The controller of an RF matching unit hangs under this tunnel roof, which screens it from live output straps above; their screw heads end at z 149.9 and need 8 mm of air. Taking x from the unit's centre, y rearward from mid-depth and z from the cover's outer face, the roof lies on wall flanges at z 138, x ±130 to ±152, with M4 screws from below at x ±141, y -26, 62 and 100, while in front of y -45 the walls rise past it at x ±130. Panels at y ±144 bring M4 screws at x ±30 and ±90, z 152 in front and 129 behind; the front one's vents reach z 144.9 and must stay open, under a rail at z 164; pillars stand at (±122, ±96), a partition at x -15.5, y ±45 and ±105, and the controller needs nine points at x 0 and ±65, y -105, -35 and 65 (300 a year, 15 to 40 °C).

Height decides this part. Resting on the wall flanges, a 2 mm sheet has its top at z 140, which leaves 9.9 mm to the live screw heads where 8 mm is asked.

A flat roof at that height would cut off the top 7 mm of the front panel's vents. The last 24 mm behind the panel therefore step up to z 163, 1 mm below the rail, and the leg on the panel ends at z 145, just above the highest vents.

Behind y -41 the sheet widens to x ±151 to lie on the wall flanges. In front it is 259 mm wide and fits between the rising walls with 0.5 mm on each side.

Fourteen M4 clinch nuts take the screws from panels and walls, since their far side can't be reached once the case is built. It is laser-cut and folded in aluminium 5052-H32, and a conductive conversion coat completes the screen.

CAD program (CadQuery, mm):

```python
"""Roof. Roof of the tunnel; its front lip rises over the panel's vents."""

import cadquery as cq

DEPTH = 292
SHEET = 2
PLATE = 5
FLANGE = 18
BACK = DEPTH / 2
BEND = 2 * SHEET
WEB_Y = BACK - SHEET - BEND
CLEAR = {2: 2.4, 2.5: 2.9, 3: 3.4, 4: 4.5, 5: 5.5, 6: 6.6}
CLINCH = {3: 4.2, 4: 5.4}  # holes for self-clinching nuts and standoffs
TUNNEL_X, ROOF_Z, LIP_Z, LIP_DEPTH, STEP_Y = 130, 140, 163, 24, -45
CONTROLLER_Y = -20
CONTROLLER_HOLES = [(x, y) for x in (-65, 0, 65) for y in (-85, -15, 85)]
POST_XS = (0, -51)


def both(points):
    """The places of the right-hand side, then their twins on the left."""
    return points + [(-x, y) for x, y in points]


ROOF_XS = range(-90, 91, 60)
WALL_X = 141
ROOF_SCREW_Z = 152
ROOF_FRONT = [(x, ROOF_SCREW_Z) for x in ROOF_XS]
ROOF_REAR = [(ROOF_Z - 11, x) for x in ROOF_XS]
KEY_HOLES = [(WALL_X, y) for y in (-26, 62, 100)]  # clinch nuts for the screws from the walls
PARTITION_X = sum(POST_XS) / 2
PARTITION_FOOT = [(PARTITION_X + 10, y) for y in (-105, -45, 45, 105)]
PILLARS = both([(122, -96), (122, 96)])
CONTROLLER = [(x, CONTROLLER_Y + y) for x, y in CONTROLLER_HOLES]


def holes(body, plane, points, diameter, depth=2 * PLATE):
    return body.copyWorkplane(plane).pushPoints(points).hole(diameter, depth)


half, under, lip_y = TUNNEL_X - 0.5, ROOF_Z - SHEET, SHEET + LIP_DEPTH - BACK
front_y, rear_y = -WEB_Y - BEND, WEB_Y + BEND

# the bent sheet, seen from the side
roof = (
    cq.Workplane("YZ")
    .moveTo(rear_y, ROOF_Z - FLANGE - SHEET)
    .lineTo(rear_y, ROOF_Z - BEND)
    .tangentArcPoint((-BEND, BEND))
    .lineTo(lip_y + SHEET, ROOF_Z)
    .tangentArcPoint((-SHEET, SHEET))
    .lineTo(lip_y, LIP_Z - BEND)
    .tangentArcPoint((-BEND, BEND))
    .lineTo(-WEB_Y, LIP_Z)
    .tangentArcPoint((-BEND, -BEND))
    .lineTo(front_y, LIP_Z - FLANGE)
    .lineTo(front_y + SHEET, LIP_Z - FLANGE)
    .lineTo(front_y + SHEET, LIP_Z - BEND)
    .tangentArcPoint((SHEET, SHEET))
    .lineTo(lip_y - BEND, LIP_Z - SHEET)
    .tangentArcPoint((SHEET, -SHEET))
    .lineTo(lip_y - SHEET, under + BEND)
    .tangentArcPoint((BEND, -BEND))
    .lineTo(WEB_Y, under)
    .tangentArcPoint((SHEET, -SHEET))
    .lineTo(rear_y - SHEET, ROOF_Z - FLANGE - SHEET)
    .close()
    .extrude(half, both=True)
)

# the wings that rest on the walls
wings = cq.Workplane("XY", origin=(0, STEP_Y + BEND, under)).box(
    2 * (WALL_X + 10), WEB_Y - STEP_Y - 2 * BEND, SHEET, centered=(True, False, False)
)
roof = roof.union(wings)

front = cq.Workplane("XZ", origin=(0, -BACK, 0))
rear = cq.Workplane("ZX", origin=(0, BACK, 0))
top = cq.Workplane("XY", origin=(0, 0, ROOF_Z))
roof = holes(roof, front, ROOF_FRONT, CLINCH[4])
roof = holes(roof, rear, ROOF_REAR, CLINCH[4])
roof = holes(roof, top, both(KEY_HOLES), CLINCH[4])
roof = holes(roof, top, PARTITION_FOOT + PILLARS, CLEAR[4])
roof = holes(roof, top, CONTROLLER, CLINCH[3])

result = roof
```
